This part hangs a mower's blade disc on its motor, at 3,000 rpm and up to 0.4 N m, amid wet clippings; one is needed a year. From the underside of the motor's 50 mm bell, upward positive, there are four M3 threads on a 19 mm circle and a 5 mm shaft stub down to -4.4 mm; a fixed shroud above has a lip of 26 to 28.4 mm radius down to 9 mm, a skirt of 43 mm inner radius down to 11.5 mm and a roof at 18 mm. The disc, 1.5 mm thick with a 64.2 mm bore, needs its lower face at -4, 0, 4 or 8 mm, set by 4 mm spacers on three M4 screws at 37 mm radius, and losing one blade leaves 35 N out of balance.

Wet clippings near a motor suggest a cup over the bell, and balance asks for turning, so it is one piece of 6061 with wall and shaft bore cut in one chucking. The 64 mm outside centres the disc at every height. The 59 mm bore clears the shroud's lip by 1.1 mm, and the 84 mm flange clears its skirt by 1 mm. Together they make a labyrinth without a rubbing seal.

The wall below the flange is 14 mm high: three 4 mm spacers, the 1.5 mm disc and 0.5 mm to spare. Moving spacers from above the disc to below it sets the cut. The flange is 6 mm thick so that the M4 threads have 6 mm of metal.

The base is 4.5 mm thick, which covers the shaft stub and takes four M3 screws. Four 3 mm holes at 27.5 mm radius, close to the wall, let the spin throw water out.

The model, in CadQuery:

```python
"""Cutter hub, upright as fitted. z = 0 is the underside of its base; the bell's underside, from which the brief measures, is at z = 4.5."""

from math import cos, radians, sin
import cadquery as cq

M3_CLEAR = 3.4
CUTTER_SHAFT_D = 5
CUTTER_PCD = 19
CUP_D, CUP_BORE, CUP_T, CUP_H, CUP_FLANGE_D, CUP_FLANGE_T, CUP_CHAMFER = 64, 59, 4.5, 20, 84, 6, 0.4
DRAIN_D, DRAIN_RING_R, DRAINS = 3, 27.5, 4
SHIM_RING_R = 37
BLADES = 3


def polar(r, angle):
    return r * cos(radians(angle)), r * sin(radians(angle))


ROTOR_SCREWS = [polar(CUTTER_PCD / 2, a) for a in (45, 135, 225, 315)]
DISC_SCREWS = [polar(SHIM_RING_R, (k + 0.5) * 360 / BLADES) for k in range(BLADES)]
DRAIN_HOLES = [polar(DRAIN_RING_R, k * 360 / DRAINS) for k in range(DRAINS)]


def turned(*outline):
    """Half section on the plane XZ from (radius, height) corners, revolved about Z."""
    return cq.Workplane("XZ").polyline(outline).close().revolve(360, (0, 0, 0), (0, 1, 0))


r, wall, c, under = CUTTER_SHAFT_D / 2, CUP_D / 2, CUP_CHAMFER, CUP_H - CUP_FLANGE_T
hub = turned((r, 0), (wall - c, 0), (wall, c), (wall, under), (CUP_FLANGE_D / 2, under), (CUP_FLANGE_D / 2, CUP_H),
             (CUP_BORE / 2, CUP_H), (CUP_BORE / 2, CUP_T), (r + c, CUP_T), (r, CUP_T - c))
for d, places, depth in ((M3_CLEAR, ROTOR_SCREWS, CUP_T), (DRAIN_D, DRAIN_HOLES, CUP_T), (4, DISC_SCREWS, CUP_H)):
    hub = hub.cut(cq.Workplane("XY").pushPoints(places).circle(d / 2).extrude(depth))

result = hub
```
